Between the rear shell of a hospital robot and the deck above it, a cover must close the back and both sides and leave a shadow groove under the deck's rim. Heights from the floor: the shell ends at 982, the deck's rim at 1,035 and the deck's flat underside is at 1,081; from the axle's middle, the deck's front skirt begins at y 30, and posts with M4 threads, cut to suit, stand at x ±190, y -10 and -285 to carry deck and collar together. At its top the shell's sides stand at x ±288 beside the axle and close in by 1.2° toward the rear, and its bowed back reaches y -417. The deck's skirt is 3 mm thick, and where it begins its outer face is at x ±300 at 984 and ±290 at 1,035. Two radio antennas stand inside, up to 1,049. People wipe it down daily; 300 a year, with a cheap tool.

Antennas inside rule out metal, and a cheap tool at 300 a year points to vacuum forming, in 3 mm ABS.

A groove formed in one piece with the deck would be an undercut and lock onto the tool. Here the collar supplies only the groove's floor, and the deck's rim overhangs it. The collar's walls therefore step inward all the way up: a lip from 984 to 1,001 that leans in slightly, a slope to 1,015 that goes 13 mm further in, then a wall with about 7° of draft. It lifts straight off the tool.

The top is closed and flat at 1,081. It lies between the deck and the posts, so four of the deck's six screws also hold the collar, through 4.5 mm holes. Its inside is at 1,078, 29 above the antennas.

The front is trimmed open at y 28 and the bottom at 984, which leaves 2 mm to the skirt lengthwise and 2 mm to the shell in height.

Sideways the collar's outline follows the shell's: 288 to each side at the axle, closing in by 1.2°, back at y -417. A lip that ran straight at x ±294 would leave a slot open from below, which grows from 2 mm at the front to 9 mm at the rear corners.

At each front end of the groove a hole up to 16 mm wide would be left between its floor and the skirt's inner face, and would run on up behind the rim and over the collar's top, where the deck's underside rises to 1,098 beside its flat. So a web, cut from 3 mm ABS sheet, is bonded across each front end: from 984 to 1,033 it reaches out to the skirt's outer face, and from there on up behind the rim and over the collar's top it keeps about 2 mm from the deck's inside.

CAD program (build123d, mm):

```python
"""Collar."""

import functools
import math
from build123d import *

WALL = 3
SEAM = 2
HALF = 300
FRONT, FRONT_BOW, FRONT_CORNER = 440, 1200, 80
REAR, REAR_BOW, REAR_CORNER = -417, 1500, 110
WAIST_Z = 984
SHELL_TOP = WAIST_Z - SEAM
FLANK_EDGE = 30
TRAY_Z = 1084
GREY_HALF, GREY_DRAFT = 288, 1.2  # the rear shell, which the collar follows
COLLAR_LIP, COLLAR_GROOVE, COLLAR_BLEND = 17, 14, 10
# x and z of the right web's edge: level with the skirt's outer face, then under the rim and 2 from the deck's inside
COLLAR_WEB = [(299.8, SHELL_TOP), (290.5, 1033), (285.5, 1033), (276.5, 1082), (273.5, 1089), (267.5, 1094), (260, 1095.5), (246, 1095.5), (240.5, 1094), (218, 1080)]
DECK_POST_X = 190
DECK_POST_Y = (-285, -10)
SIDES = (1, -1)  # right, left
CLEAR = {3: 3.4, 4: 4.5, 5: 5.5, 6: 6.6, 8: 9}


def tan(degrees):
    return math.tan(math.radians(degrees))


def both(points):
    """The points on the right, then their mirror images on the left."""
    return [(s * p[0], *p[1:]) for s in SIDES for p in points]


def plan(inset=0.0, half=HALF, taper=0.0, front=FRONT, rear=REAR, corners=(FRONT_CORNER, REAR_CORNER)):
    """The body from above: bowed ends, round corners, and flanks that stand half out at y = 0 and open forward by taper degrees."""
    side, lean = half - inset, 600 * tan(taper)
    with BuildSketch(mode=Mode.PRIVATE) as outline:
        Polygon((side - lean, -600), (side + lean, 600), (-side - lean, 600), (lean - side, -600), align=None)
        for centre, bow in ((front - FRONT_BOW, FRONT_BOW), (rear + REAR_BOW, REAR_BOW)):
            with Locations((0, centre)):
                Circle(bow - inset, mode=Mode.INTERSECT)
        fillet(outline.vertices().sort_by(Axis.Y)[-2:], corners[0] - inset)
        fillet(outline.vertices().sort_by(Axis.Y)[:2], corners[1] - inset)
    return outline.sketch


def region(x=(-400, 400), y=(-600, 600), z=(0, 1500)):
    """The room between these limits, to trim a cover by."""
    return Solid.make_box(x[1] - x[0], y[1] - y[0], z[1] - z[0], Plane((x[0], y[0], z[0])))


def bores(places, d, depth, proud=0.0):
    """Round holes that go in at each place, against its z axis."""
    return [Solid.make_cylinder(d / 2, depth + proud, Plane(place * Pos(0, 0, -depth))) for place in places]


DECK_POSTS = both([(DECK_POST_X, y) for y in DECK_POST_Y])


@functools.cache
def collar_body(inset):
    """Lip and groove under the rear half of the deck's rim."""
    lip = WAIST_Z + COLLAR_LIP - inset * tan(22)
    rows = [(SHELL_TOP - 4, 0), (lip, 1.2), (lip + COLLAR_GROOVE, COLLAR_GROOVE), (TRAY_Z - WALL - inset, COLLAR_GROOVE + 8)]
    sections = [Pos(0, 0, z) * plan(inset + step, GREY_HALF, GREY_DRAFT, 160) for z, step in rows]
    with BuildPart(mode=Mode.PRIVATE) as body:
        loft(sections, ruled=True)
        for (z, _), radius in zip(rows[1:], (COLLAR_BLEND + WALL - inset, COLLAR_BLEND + inset, 12 - inset)):
            fillet(body.edges().filter_by_position(Axis.Z, z - 0.01, z + 0.01), radius)
    return body.part


with BuildPart() as shell:
    add(collar_body(0))
    with BuildSketch(Plane.XZ.offset(SEAM + WALL - FLANK_EDGE)):  # webs bonded across both front ends; what lies inside the collar is cut away below
        Polygon(*COLLAR_WEB, *[(-x, z) for x, z in COLLAR_WEB[::-1]], align=None)
    extrude(amount=-2 * WALL)  # forward, and trimmed to WALL with the collar's front
    add(collar_body(WALL), mode=Mode.SUBTRACT)
    add(region(y=(-600, FLANK_EDGE - SEAM), z=(WAIST_Z, 1200)), mode=Mode.INTERSECT)
    add(bores([Pos(x, y, TRAY_Z) for x, y in DECK_POSTS], CLEAR[4], 10), mode=Mode.SUBTRACT)

result = shell.part
```
